- End cap and inner bearing of a small folding hinge on a drone.
- It closes a plastic barrel, 16 mm across, whose bore holds a spring.
- The spring, 8.4 mm outside and 6 mm inside, pushes the cap off with 54 N, and with 68 N as the hinge's detent lifts.
- A hollow steel spigot, 4.87 mm at its end, passes through the centre and turns by 180°. It presses sideways with up to 60 N.
- The barrel has two holes for 1.7 mm screws, both on one side: 6.3 mm from the centre, at 33° and 147°. The screws' heads are 3.2 mm across.
- Indoor air, dust, a trace of grease.
- Quantity: 4,000 a year.

Both screws sit 3.4 mm to one side of the spring's axis, so the spring tries to peel the free side off. Along the line of the screws the plate carries 68 N x 3.43 mm = 233 N·mm. There it is 15.6 mm wide less two holes, and at 1.2 mm thick that gives about 83 MPa. Stainless 304 takes this easily; a nylon plate of that thickness would be near its limit.

The disc is 17 mm across, 0.5 mm proud of the barrel all round, which leaves 1.25 mm of metal outside the 1.9 mm screw holes.

It is flat, so it is cut from sheet by laser and tumbled to take off the burr. A laser's edge is too rough for a bearing, so the centre is reamed to 5 mm. On 1.2 mm of length, 60 N is only about 10 MPa.

The model, in CadQuery:

```python
"""Hinge plate. Closes the barrel and takes the spring's thrust; its reamed bore is the pivot's inner bearing."""

import math
import cadquery as cq

CLEAR = 1.9
HIP_R = 8
END_SCREW = 6.3
END_PLATE = 1.2
PLATE_BORE = 5


def polar(r, angle):
    return r * math.cos(math.radians(angle)), r * math.sin(math.radians(angle))


END_SCREWS = [polar(END_SCREW, a) for a in (33, 147)]


def hinge_plate(bore):
    return (
        cq.Workplane("XY")
        .circle(HIP_R + 0.5)
        .circle(bore / 2)
        .pushPoints(END_SCREWS)
        .circle(CLEAR / 2)
        .extrude(END_PLATE)
    )


result = hinge_plate(PLATE_BORE)
```
